Design the first reduction gear of a micro servo, greased and running free on a fixed 1.2 mm steel pin at about 5,000 rpm, with 0.0044 N m on it when the motor stalls. Heights count from the thrust face at the pin's foot: a brass motor pinion (9 teeth, module 0.2, 20 degrees, shift +0.5, tip 2.34 mm) stands 5.6 mm away from −0.1 to 1.6 mm and is to be reduced 47:9, and on the other side, 6.0 mm away, the gear drives a wheel of 38 teeth (module 0.25, 20 degrees, shift −0.4, tip 9.84 mm) from 1.35 to 2.55 mm at 3.8:1. The next gear on the pin begins at 2.85 mm, nothing may pass a radius of 4.9 mm, and 200,000 are needed a year.

The ratios and centres settle the teeth: 47 at module 0.2 with shift −0.5 for the wheel, 10 at module 0.25 with shift +0.4 for the pinion. Wheel and pinion are moulded as one piece, so no joint has to carry the torque.

The pinion's root is 2.04 mm across and the bore 1.24 mm, which leaves a wall of 0.40 mm. I choose PA6 because it flows easily into such a thin section.

At stall the wheel's teeth carry only 0.0044 / 0.0047 m = 0.9 N, so a face of 1.0 mm is enough. It also leaves 0.3 mm under the driven wheel. At that thickness the disc stays plain, without coring.

The whole gear is 2.75 mm high, which leaves 0.1 mm of end play in all. The bore has 0.04 mm of running play and a small lead-in. Three pin gates on the underside break off in recesses 0.2 mm deep, so that no stub stands out below the gear.

The part in build123d (millimetres):

```python
"""Gear 1. Origin: the middle of its underside, 0.05 mm above the thrust face at the pin's foot; the motor's pinion lies toward -y."""

from math import acos, cos, pi, radians, sin, tan
from build123d import *

BOTTOM_H = 4.3
MIDDLE_H = 11.9
EDGE_R = 0.2
PLAY = 0.05  # the gate recesses narrow by this much in radius
SMALL_LEAD_IN = 0.15
DECK_Z = BOTTOM_H + MIDDLE_H
MESH_1 = (0.2, 9, 47, 0.5, 2.34, 9.66, 20, 0.02)
MESH_2 = (0.25, 10, 38, 0.4, 3.16, 9.84, 20, 0.02)
TIP_CLEARANCE, ROOT_FILLET = 0.06, 0.38  # in mm, and in modules
FACE_1 = 1.0
FACE_2 = 1.2
WHEEL_GAP = 0.3
END_PLAY = 0.05
RUNNING_PLAY = 0.04
WEB_T, HUB_D, RIM_D = 1.2, 4.4, 6.6  # the thick wheels are cored between hub and rim
GATES = 3
GATE_RING_R = 2.4
GATE_RECESS_D = 0.9
GATE_RECESS_DEPTH = 0.2
PIN_D = 1.2
PIN_BOSS_H = 0.2
GEAR_1_Z = DECK_Z + PIN_BOSS_H + END_PLAY
GEAR_2_Z = GEAR_1_Z + FACE_1 + WHEEL_GAP
GEAR_3_Z = GEAR_2_Z + FACE_2 + WHEEL_GAP
ON_FLOOR = (Align.CENTER, Align.CENTER, Align.MIN)


def polar(r, angle):
    return r * cos(angle), r * sin(angle)


def level(z):
    return Plane.XY.offset(z)


def involute_gear(module, teeth, shift, tip_d, root_r, pressure_angle, thinning, first_tooth):
    """Outline of a spur gear; one arc rounds each root from flank to flank."""
    alpha = radians(pressure_angle)
    pitch_r, tip_r = module * teeth / 2, tip_d / 2
    base_r = pitch_r * cos(alpha)
    thickness = module * (pi / 2 + 2 * shift * tan(alpha)) - thinning

    def half_angle(r):
        pressure = acos(min(base_r / r, 1))
        return thickness / (2 * pitch_r) + tan(alpha) - alpha - tan(pressure) + pressure

    foot_r, pitch = max(base_r, root_r + ROOT_FILLET * module), 2 * pi / teeth
    radii = [foot_r + (tip_r - foot_r) * k for k in (0, 0.1, 0.3, 0.6, 1)]
    with BuildSketch() as gear:
        with BuildLine():
            for k in range(teeth):
                middle = radians(first_tooth) + k * pitch
                flanks = [Spline([polar(r, middle + side * half_angle(r)) for r in radii]) for side in (-1, 1)]
                ThreePointArc(flanks[0] @ 1, polar(tip_r, middle), flanks[1] @ 1)
                ThreePointArc(flanks[1] @ 0, polar(root_r, middle + pitch / 2), polar(foot_r, middle + pitch - half_angle(foot_r)))
        make_face()
    return gear.sketch


def root_radius(mesh, mate_tip_d):
    module, pinion_teeth, wheel_teeth = mesh[:3]
    return module * (pinion_teeth + wheel_teeth) / 2 - TIP_CLEARANCE - mate_tip_d / 2


def pinion_outline(mesh, toward):
    """One tooth points toward the wheel: 90 is +y."""
    module, teeth, _, shift, tip_d, wheel_tip_d, angle, thinning = mesh
    return involute_gear(module, teeth, shift, tip_d, root_radius(mesh, wheel_tip_d), angle, thinning, toward)


def wheel_outline(mesh, toward):
    """One gap points toward the pinion."""
    module, _, teeth, shift, pinion_tip_d, tip_d, angle, thinning = mesh
    return involute_gear(module, teeth, -shift, tip_d, root_radius(mesh, pinion_tip_d), angle, thinning, toward + 180 / teeth)


def gate_places(ring_r):
    """A ring of gates on a gear's underside, the first toward +y."""
    return [polar(ring_r, pi / 2 + k * 2 * pi / GATES) for k in range(GATES)]


def gate_recesses(ring_r):
    with BuildPart() as recesses:
        with Locations(gate_places(ring_r)):
            Cone(GATE_RECESS_D / 2, GATE_RECESS_D / 2 - PLAY, GATE_RECESS_DEPTH, align=ON_FLOOR)
    return recesses.part


wheel = wheel_outline(MESH_1, -90)
face = FACE_1
pinion = pinion_outline(MESH_2, 90)
height = GEAR_3_Z - END_PLAY - GEAR_1_Z
shaft_d = PIN_D

with BuildPart() as gear:
    extrude(wheel, amount=face, dir=(0, 0, 1))
    extrude(pinion, amount=height, dir=(0, 0, 1))
    if face > WEB_T:
        with BuildSketch(level(face)):
            Circle(RIM_D / 2)
            Circle(HUB_D / 2, mode=Mode.SUBTRACT)
        extrude(amount=WEB_T - face, mode=Mode.SUBTRACT)
        fillet(gear.edges().filter_by_position(Axis.Z, WEB_T - 0.01, WEB_T + 0.01), EDGE_R)
    bore_r = (shaft_d + RUNNING_PLAY) / 2
    Cylinder(bore_r, height, align=ON_FLOOR, mode=Mode.SUBTRACT)
    Cone(bore_r + SMALL_LEAD_IN, bore_r, SMALL_LEAD_IN, align=ON_FLOOR, mode=Mode.SUBTRACT)
    add(gate_recesses(GATE_RING_R), mode=Mode.SUBTRACT)

result = gear.part
```
